A spring drum swings on two trunnions behind the robot's shoulder. This bracket holds the far one. Take the centre of its pad on the turret as datum: x rearward, y away from the drum, z up.

- Pad: four M16 threads, 84 (x) by 76 (y).
- Trunnion axis: along y at x 165, z 250. Its bearing is 80 across and 23 wide; a 72 x 8 mm lip seal sits on the drum side.
- Bearing cap: seats at y 22, with a 5 mm spigot and six M8 screws on a 116 circle.
- Drum: 304 across, axis at y −174, swinging 21° either way. Stay outside y −17 wherever you are above z 50.

The trunnion pulls 13 kN forward, and up to 21° upward. The hall is dusty. We build 300 a year.

The load sits 165 mm behind the foot and 250 above it, so the bracket is a leaning cantilever: 12.1 kN x 250 mm plus 4.7 kN x 165 mm makes 3.8 kN m at the pad.

I cast it in ductile iron as one upright plate, 34 mm thick, on a foot of 124 x 112 mm. The plate's narrowest section is about 104 mm wide, where bending gives some 45 MPa. The inner corner there has a 50 mm radius. Where the plate's two sides meet the top of the foot, at the root of the cantilever, sharp inner corners would let moulding sand crumble and cracks start. Both have a 6 mm radius along the flat of the plate; the spot faces for the screw heads start 8 mm from the plate, so it fits.

Plate and foot are symmetrical about one middle plane. The piece therefore lies flat in a sand mould, parts along that plane and needs only 1.2° of draft. A boss on the outer side gives the cap its face.

The foot reaches under the drum but stays 34 mm high. After milling, 30 mm remain under the screw heads. The bearing and seal seats are bored from the cap's side in one setting, so they share an axis.

The part in FreeCAD (millimetres):

```python
"""Balancer bracket, in the robot's coordinates: origin on the floor at the swivel axis, x forward, y away from the drum, z up.
The brief's datum, the centre of the pad, lies at (-165, -26, 400); the brief's x runs the other way."""

import math
import FreeCAD as App
import Part
from FreeCAD import Vector

SHOULDER_Z = 650
STOCK, DRAFT, LEAD_IN = 3, 2, 0.8  # machining stock, degrees of draft, chamfer of a seat
FACED = -(STOCK + 1)
RING_FIT = 0.012
PITCH = {3: 0.5, 4: 0.7, 5: 0.8, 6: 1, 8: 1.25, 10: 1.5, 12: 1.75, 16: 2, 20: 2.5}
CLEAR = {3: 3.4, 4: 4.5, 5: 5.5, 6: 6.6, 8: 9, 10: 11, 12: 13.5, 16: 17.5, 20: 22}
HEAD = {3: (5.5, 2.5), 4: (7, 3), 5: (8.5, 4), 6: (10, 5), 8: (13, 6), 10: (16, 8), 12: (18, 10), 16: (24, 14), 20: (30, 17)}  # ISO 4762: head, socket
PIVOT_X = -330
BALANCER_Y = -200
CHEEK_IN, CHEEK_OUT, PEDESTAL_Z = 157, 196, 400  # trunnion cheeks from the drum's axis; the far one's seat
PIVOT_BEARING, CAP_SPIGOT = (40, 80, 23), 5
TRUNNION_SEAL = (60, 72, 8)


def up(z, x=0, y=0):
    return App.Placement(Vector(x, y, z), App.Rotation())


def near(y, x=0, z=0):
    return App.Placement(Vector(x, y, z), App.Rotation(Vector(1, 0, 0), 90))


def far(y, x=0, z=0):
    return App.Placement(Vector(x, y, z), App.Rotation(Vector(1, 0, 0), -90))


def ahead(x, y=0, z=0):
    return App.Placement(Vector(x, y, z), App.Rotation(Vector(1, 1, 1), 120))


def polar(radius, angle):
    return radius * math.cos(math.radians(angle)), radius * math.sin(math.radians(angle))


def ring(pcd, count, start=0):
    return [polar(pcd / 2, start + 360 * k / count) for k in range(count)]


def grid(width, height, x=0, y=0):
    return sorted({(x + i * width / 2, y + j * height / 2) for i in (-1, 1) for j in (-1, 1)})


def outline(corners, inset=0):
    """A wire through corners (x, y); a third number rounds that corner, or chamfers it if negative.
    The inset moves every side inwards."""
    if sum(a[0] * b[1] - a[1] * b[0] for a, b in zip(corners, [*corners[1:], corners[0]])) < 0:
        corners = corners[::-1]
    points, turns = [Vector(c[0], c[1], 0) for c in corners], []
    for k, (corner, p) in enumerate(zip(corners, points)):
        size = corner[2] if len(corner) > 2 else 0
        a, b = (points[k - 1] - p).normalize(), (points[(k + 1) % len(points)] - p).normalize()
        half = a.getAngle(b) / 2
        inward = (a + b).normalize()
        if inset:
            shift = inset if b.cross(a).z > 0 else -inset
            p = p + inward * (shift / math.sin(half))
            if size > 0:
                size -= shift
        back = size / math.tan(half) if size > 0 else -size
        crown = [p + inward * (size / math.sin(half) - size)] if size > 0 else []
        turns.append([p + a * back, *crown, p + b * back] if size else [p])
    edges = []
    for turn, following in zip(turns, [*turns[1:], turns[0]]):
        if len(turn) > 1:
            edges.append((Part.Arc(*turn) if len(turn) == 3 else Part.LineSegment(*turn)).toShape())
        if (turn[-1] - following[0]).Length > 1e-6:
            edges.append(Part.LineSegment(turn[-1], following[0]).toShape())
    return Part.Wire(edges)


def oblong(x0, x1, y0, y1, radius=0):
    return [(x0, y0, radius), (x1, y0, radius), (x1, y1, radius), (x0, y1, radius)]


def turn(profile, plane):
    """Revolves a profile of (radius, height) about the plane's normal."""
    face = Part.Face(outline(profile)).transformed(near(0).toMatrix())
    return face.revolve(Vector(0, 0, 0), Vector(0, 0, 1), 360).transformed(plane.toMatrix())


def pad(corners, plane, height):
    return Part.Face(outline(corners)).extrude(Vector(0, 0, height)).transformed(plane.toMatrix())


def drafted(corners, plane, height, edge=0, draft=DRAFT):
    """A cast pad that rises from the plane with draft; edge rounds its top."""
    top = outline(corners, height * math.tan(math.radians(draft)))
    top.translate(Vector(0, 0, height))
    block = Part.makeLoft([outline(corners), top], True, True)
    if edge:
        block = block.makeFillet(edge, [e for e in block.Edges if e.CenterOfMass.z > height - 0.01])
    return block.transformed(plane.toMatrix())


def boss(d, plane, depth, edge=3):
    """A round cast boss, d across at the plane, that widens down into the casting."""
    return turn([(0, 0), (d / 2, 0, edge), (d / 2 + depth * math.tan(math.radians(DRAFT)), -depth), (0, -depth)], plane)


def bore(plane, d, depth):
    """A fitting bore below the plane."""
    r, c = d / 2, LEAD_IN
    return turn([(0, -depth), (r, -depth), (r, -c), (r + c, 0), (0, 0)], plane)


def tapped(plane, spots, size, thread):
    pitch = PITCH[size]
    r, drill, depth = size / 2, (size - pitch) / 2, thread + 3 * pitch
    profile = [(0, -depth), (drill, -depth), (drill, -thread), (r, -thread), (r, 0), (0, 0)]
    return [turn(profile, plane * up(0, *spot)) for spot in spots]


def cleared(plane, spots, size, depth, spot):
    """Clearance holes for screws whose heads bear on the plane."""
    r, head = CLEAR[size] / 2, (math.ceil(HEAD[size][0]) + 2) / 2
    profile = [(0, -depth), (r, -depth), (r, 0), (head, 0), (head, spot), (0, spot)]
    return [turn(profile, plane * up(0, *place)) for place in spots]


FAR_CAP = far(BALANCER_Y + CHEEK_OUT, PIVOT_X, SHOULDER_Z)
CAP_SCREWS = ring(116, 6)
FAR_FOOT = up(PEDESTAL_Z, -165, BALANCER_Y + 174)
FOOT_SCREWS = grid(84, 76)


def trunnion_seat(plane):
    depth = CAP_SPIGOT + PIVOT_BEARING[2]
    return [Part.makeCylinder(146 / 2, 8).transformed(plane.toMatrix()),
            bore(plane, PIVOT_BEARING[1] - RING_FIT, depth),
            bore(plane * up(-depth), TRUNNION_SEAL[1], CHEEK_OUT - CHEEK_IN + STOCK - depth),
            *tapped(plane, CAP_SCREWS, 8, 16)]


FAR_CHEEK = [(-424, 628, 70), (-386, 726, 70), (-268, 726, 70), (-106, 450, 30), (-106, PEDESTAL_Z + 10, 4), (-224, PEDESTAL_Z + 10, 4), (-228, 462, 50)]
BRACKET_CUTS = [Part.makeBox(136, 124, 8, FAR_FOOT.Base - Vector(136 / 2, 124 / 2, 8)),
                *cleared(FAR_FOOT * up(30), FOOT_SCREWS, 16, 30, spot=6),
                *trunnion_seat(FAR_CAP)]


def balancer_bracket_casting():
    middle, x = FAR_FOOT.Base.y, FAR_FOOT.Base.x
    foot = oblong(x - 62, x + 62, PEDESTAL_Z - 4, PEDESTAL_Z + 34, 3)
    root = [(24, 25), (24, 33.45), (16.95, 33.6, 6), (16.95, 42)]  # radius between plate and foot, sunk 0.05 into both so that it joins them
    half = drafted(FAR_CHEEK, near(middle), 17, 3, draft=1.2).fuse(drafted(foot, near(middle), 56, draft=1.2))
    bracket = half.fuse(half.mirror(Vector(0, middle, 0), Vector(0, 1, 0))).removeSplitter()
    return bracket.multiFuse([
        pad(root + [(-y, *rest) for y, *rest in root[::-1]], ahead(x - 55, middle, PEDESTAL_Z), 110),
        boss(138, FAR_CAP * up(STOCK), 12, FACED),
    ]).removeSplitter()


result = balancer_bracket_casting().cut(BRACKET_CUTS).removeSplitter()
Part.show(result)
```
